A small delivery robot stands on two parallel rails. This part ties them together between each pair of wheels. Datum: the midpoint between the rails, on the floor plate's top face.

- Rails: 30 mm square slotted profile standing on the floor plate, inner faces at ±115 mm. Slot centre 15 mm up, 8.2 mm open, lip 2.1 mm thick. A 7 mm hole through each rail on this centre line lets a key in from outside.
- Floor plate: 6.6 mm holes at ±80 mm; the plate is fastened up into this part.
- Cable clips are stuck on top at ±100 mm, level with the rails' top.
- Room along the rails: 22 mm to one side (a floor opening), 19 mm to the other (connector nuts).
- Load: a wheel off a kerb pushes up with 620 N, 63 mm outside the rail's centre, so 39 N m at an end.
- Outdoor use, damp.
- 100 a year.

The part has to fill 230 mm between the rails, finish level with them and take fasteners from below. A length of the same 30 x 30 mm slotted profile in 6063-T6 does all three. It is sawn to 230 mm, and its lower slot takes sliding nuts for the floor's screws at ±80 mm, so its sides need no holes.

The ends are joined through the core. Its 6.8 mm hole is the right size for an M8 thread, tapped 20 mm deep at each end. An M8 x 20 screw has its head behind the rail's lip and is tightened through the 7 mm hole. It reaches 18 mm into the thread, more than twice its diameter, which suits aluminium.

The kerb load of 39 N m tries to open the joint about the profile's edge, 15 mm from the screw, so the screw sees up to 2.6 kN, less whatever the floor plate carries. An M8 bears that easily; the rail's 2.1 mm lip under its head is the weaker piece, and is to be tested. At 30 mm wide, the profile stays clear of the floor opening and the connector nuts.

CAD program (build123d, mm):

```python
"""Cross member, drawn standing on end: z runs along it from one rail's inner face to the other's, and the origin is on its core's axis, 15 mm above the floor plate when fitted."""

from build123d import *

RAIL = 30
RAIL_Y = 130
POST = 20
GROOVES = {RAIL: (8.2, 2.1, 17, 3.2, 9.5, 6.8), POST: (6.2, 1.6, 11, 1.8, 6.1, 4.2)}  # T-slots 8 and 6: opening, lip, width, side, depth, core hole
VOID, VOID_AT = 3.4, 11.8  # corner hollows of the rail
CROSS_L = 2 * RAIL_Y - RAIL
CORE_THREAD = 20
BOTH = (-1, 1)


def grid(x, y):
    return [(i * x, j * y) for i in BOTH for j in BOTH]


def profile_outline(size):
    """The corners of a square profile with a T-slot in each face."""
    opening, lip, width, side, depth, _ = GROOVES[size]
    h = size / 2
    half = [(h - 0.8, h), (opening / 2, h), (opening / 2, h - lip), (width / 2, h - lip), (width / 2, h - lip - side), (width / 2 - depth + lip + side, h - depth)]
    face = half + [(-x, y) for x, y in half[::-1]]
    return face + [(-y, x) for x, y in face] + [(-x, -y) for x, y in face] + [(y, -x) for x, y in face]


def profile_bar(size, length, thread=0, tapped_ends=()):
    """A length of profile from z = 0 upward, with its core tapped at some ends."""
    with BuildPart(mode=Mode.PRIVATE) as bar:
        with BuildSketch():
            Polygon(*profile_outline(size), align=None)
            Circle(GROOVES[size][-1] / 2, mode=Mode.SUBTRACT)
            if size == RAIL:
                with Locations(*grid(VOID_AT, VOID_AT)):
                    Rectangle(VOID, VOID, mode=Mode.SUBTRACT)
        extrude(amount=length)
        for z in tapped_ends:
            with Locations((0, 0, z)):
                Cylinder(thread / 2, 2 * CORE_THREAD, mode=Mode.SUBTRACT)
    return bar.part


with BuildPart() as member:
    add(profile_bar(RAIL, CROSS_L, 8, (0, CROSS_L)))

result = member.part
```
